The scanning stage of a mask aligner is locked by turning an upright post. This part is what the operator's finger pushes to turn it.

- The post is 8 mm in diameter, with an M5 thread straight across it. The part may have to go in from either end of that thread, and must not stand out at the other.
- The post turns through 225° and rises or sinks by less than 0.4 mm.
- The housing's front face lies 7 mm in front of the post's axis, and a finger must find hold beyond it.
- An edge of the housing passes 5 mm above the thread's axis.
- Worst load: a hard push of 30 N at the outer end.
- Touched with gloves, and wiped daily with isopropanol.
- Yearly need: 40.

A finger needs a short, smooth lever here, and it has to pass under the housing's edge. It is turned from 17-4PH bar that is sold aged, so it needs neither heat treatment nor a coating that isopropanol could attack.

The grip ends 22.5 mm from the post's axis, which leaves 15.5 mm in front of the housing. It widens from 6 to 7 mm towards a rounded end, so the finger does not slide off. At 7 mm it keeps over 1 mm below the housing's edge, even with the post raised.

The M5 end stops 0.8 mm short of the post's far side, measured at its middle. Stopping 0.5 mm short would not do, as the post is round: the rim of the end face, 4 mm across, would lie 4.03 mm from the post's axis and stand out at the sides by 0.03 mm. With the end 3.2 mm from the axis, its rim lies 0.2 mm inside the post. A shoulder seats against the post, and the thread ends before it in a groove of 3.8 mm. That is the weakest section: 30 N x 19.8 mm / 5.4 mm³ = 110 MPa, against a yield strength above 700 MPa.

The model, in OpenSCAD:

```openscad
// Lock handle, drawn upright: z = 0 is the post's axis, and z points out
// along the grip, which lies level in use.

$fn = 96;

RELIEF = 1.3;  // width of the groove in which the M5 thread ends
LOCK_POST_D = 8;

seat = LOCK_POST_D / 2;
top = 22.5;
seat_r = 3;    // grip radius at the seat
top_r = 3.5;   // grip radius at the top, before rounding
round_r = 2.5; // rounding of the top edge

taper = atan((top_r - seat_r) / (top - seat));
round_z = top - round_r;
round_x = top_r - round_r * tan(taper) - round_r / cos(taper);
steps = 24;

// The rounded top edge, from the tapered side to the flat top
top_edge = [
    for (i = [0 : steps])
        let (a = -taper + (90 + taper) * i / steps)
        [round_x + round_r * cos(a), round_z + round_r * sin(a)]
];

rotate_extrude()
    polygon(concat(
        [
            [0, -3.2],
            [2, -3.2], // this rim stays inside the round post
            [2.5, -2.7],
            [2.5, seat - RELIEF],
            [1.9, seat - RELIEF],
            [1.9, seat],
            [seat_r, seat]
        ],
        top_edge,
        [[0, top]]
    ));
```
